Three of these hold the resolver's stator in a servo motor. With the screws loose, a fitter turns the stator to its electrical zero; tightening them must not shift it. The datum is the wall's rear face, into which the stator is sunk.
- Stator: 52.4 mm across, 170 g, pushed forward against a shoulder
- Groove round the stator: 48 mm across its floor, 3 wide, its front flank 2.2 behind the wall
- Threads in the wall: M3, on a 59 mm circle; screws M3 × 10 with 5.6 mm heads
- Surrounding housing: nothing further than 37 mm from the axis
- Vibration, about 90 °C
- 4,500 a year

Turning the screw may turn the clamp with it, so the clamp is round and works at any angle. It is a small stepped button, turned in one chucking from 10 mm bright bar in 303 stainless steel, which needs no plating.

The rim is 10 mm across and 2 thick. From the 59 mm circle it reaches to 24.5 mm from the axis. That laps 1.7 mm over the groove's flank and clears the floor by 0.5.

The foot is 6 mm across, so it passes the stator with 0.3 mm to spare. It is 2 mm high where the flank lies 2.2 from the wall. The 0.2 mm gap means that the screw draws the rim onto the stator before the foot meets the wall. The rim bears on one side only, so the clamp then tips by 1.8°, until the foot's outer edge rests on the wall. The play in the hole allows 2.9°, and about half of the screw's pull or more stays on the stator.

A 3.2 mm hole takes the screw, which reaches 5.8 mm into the wall.

The part in CadQuery (millimetres):

```python
"""Resolver clamp. Its foot stands just clear of the wall, so that the screw draws the rim onto the resolver.

z = 0 is the rim's front face, 2.2 behind the wall's rear face; the foot points up, toward the wall.
"""

import cadquery as cq

CLAMP_D = 10
CLAMP_T = 2
CLAMP_FOOT_D = 6
CLAMP_FOOT_H = 2
CLAMP_HOLE = 3.2

clamp = (
    cq.Workplane("XY")
    .circle(CLAMP_D / 2)
    .extrude(-CLAMP_T)
    .faces(">Z")
    .workplane()
    .circle(CLAMP_FOOT_D / 2)
    .extrude(CLAMP_FOOT_H)
    .faces(">Z")
    .workplane()
    .hole(CLAMP_HOLE)
)

result = clamp
```
